- Gives a 0.2 kg robot car its grip on floors, paper and a 10° ramp.
- The axle runs 22.25 mm above the floor. Datum: on the axle, at the middle of the hub's flange; z outward.
- Hub, rigid plastic: flange 35 diameter, 1.2 thick. On each side twelve lugs, 3.6 wide and 34.6 across, reach to z ±4.1; the two rows are staggered by 15°. Beyond them lie rims, 26.4 diameter on the inner side (to z −7.7) and 27.9 on the outer (to z 6.3). The outer one is plain; twelve slots, 3 wide, cut right through the inner one from z −4.1 to its end, midway between the lugs on that side.
- It is fitted from the outer side by hand and must not creep round at 0.07 N m.
- Room: the chassis edge stands at z −11.7. From 22.5 mm ahead of the axle, and 5 mm below it, the chassis reaches out to z −7.2.
- Wheel load 30 N when a child leans on the car.
- 20,000 needed yearly.

To get on, the inner bead must pass the 35 mm flange. I make its bore 25.9 mm, 0.5 under the rim, so it stretches by 35%. Natural rubber takes that and comes back, and it grips well.

The lugs need room, so the tyre is a shell: a channel 12.6 mm wide and 37.4 mm in diameter. Moulding that takes a loose core, from which the tyre is peeled. A bead on each side closes on the rims beside the lugs.

Under load the tread would sag into the channel, so a 1.2 mm rib runs round inside and stands on the flange. Three keys on each side reach between the lugs. At stall they share 0.07/0.0157 = 4.5 N, so the beads needn't hold by friction alone.

Outside it is 44.5 mm in diameter and 18.2 wide, slightly crowned. Twenty wavy grooves, 1.5 mm deep, cut the tread into blocks and leave at least about 1.5 mm of rubber over the channel.

The model, in CadQuery:

```python
"""Tyre."""

import cadquery as cq
from math import radians, sin

SIDES = (-1, 1)  # inner and outer side along z; also a groove's two flanks
TYRE_D = 44.5
TYRE_W = 18.2
HUB_D = 35
RIM_D = 26.5
LUG_BAND = 8.2
HUB_FACE = 6.3
FACE_D = 28
HUB_TEETH = 12
FLANGE_T = 1.2
BLOCKS, GROOVE_W, GROOVE_DEPTH, WAVE, WAVE_L, TREAD_TURN = 20, 2.4, 1.5, 1.1, 18, 11
CROWN, SHOULDER_R, MOUTH_D, RIB_W, RIB_SUNK = 1.5, 2.2, 29.5, 0.8, 0.3
CHANNEL_D, CHANNEL_W, KEYS, KEY_W, BEAD_GRIP, BEAD_SUNK = 37.4, 12.6, 3, 4, 0.3, 1


def tyre_hollow():
    """The tyre is a shell whose beads grip the rim on both sides of the lugs"""
    wall = [(0, LUG_BAND / 2), (FACE_D / 2 + 0.05, LUG_BAND / 2), (CHANNEL_D / 2 - 2, CHANNEL_W / 2), (CHANNEL_D / 2, CHANNEL_W / 2)]
    points = [(x, -z) for x, z in wall] + wall[::-1]
    room = (
        cq.Sketch()
        .polygon(points + points[:1])
        .vertices(">X")
        .fillet(1.5)
        .reset()
        .push([(HUB_D / 2 + 1, 0)])  # a rib that stands on the hub's flange
        .rect(2, FLANGE_T, mode="s")
        .reset()
    )
    hollow = cq.Workplane("XZ").placeSketch(room).revolve(360, (0, 0, 0), (0, 1, 0))
    for s in SIDES:  # keys between the lugs carry the torque
        keys = (
            cq.Workplane("XY", origin=(0, 0, s * (LUG_BAND / 2 + 0.9)))
            .polarArray(HUB_D / 2, (s < 0) * 180 / HUB_TEETH, 360, KEYS)
            .box(5, KEY_W, 5)
        )
        hollow = hollow.cut(keys)
    return hollow


r, half = TYRE_D / 2, TYRE_W / 2

# the grooves' floor, with its centre rib
edge = r - GROOVE_DEPTH - CROWN - 0.7
rib = cq.Sketch().push([(r - RIB_SUNK - 1, 0)]).trapezoid(RIB_W + 0.4, 2, 84, angle=-90).reset()
under = (
    cq.Workplane("XZ")
    .moveTo(edge, -half - 1)
    .threePointArc((r - GROOVE_DEPTH, 0), (edge, half + 1))
    .lineTo(0, half + 1)
    .lineTo(0, -half - 1)
    .close()
    .revolve(360, (0, 0, 0), (0, 1, 0))
    .union(cq.Workplane("XZ").placeSketch(rib).revolve(360, (0, 0, 0), (0, 1, 0)))
)

steps = [k * (half + 0.5) / 4 for k in range(-4, 5)]
flanks = [[(s * GROOVE_W / 2 - WAVE * sin(radians(360 * w / WAVE_L)), w) for w in steps] for s in SIDES]
groove = (
    cq.Workplane("XZ", origin=(0, r + 1, 0))
    .moveTo(*flanks[0][0])
    .spline(flanks[0][1:], includeCurrent=True)
    .lineTo(*flanks[1][-1])
    .spline(flanks[1][-2::-1], includeCurrent=True)
    .close()
    .extrude(6)
    .cut(under)
)

inner, outer, lip = RIM_D / 2 - BEAD_GRIP, FACE_D / 2 - BEAD_GRIP, HUB_FACE - BEAD_SUNK
section = (
    cq.Sketch()
    .arc((r - CROWN, -half), (r, 0.0), (r - CROWN, half))
    .segment((MOUTH_D / 2, half))
    .segment((outer, lip))
    .segment((outer, 0.0))
    .segment((inner, 0.0))
    .segment((inner, -lip))
    .segment((MOUTH_D / 2, -half))
    .close()
    .assemble()
    .vertices(">X")
    .fillet(SHOULDER_R)
    .reset()
)
tyre = cq.Workplane("XZ").placeSketch(section).revolve(360, (0, 0, 0), (0, 1, 0))
for k in range(BLOCKS):
    tyre = tyre.cut(groove.rotate((0, 0, 0), (0, 0, 1), TREAD_TURN + k * 360 / BLOCKS))

result = tyre.cut(tyre_hollow())
```
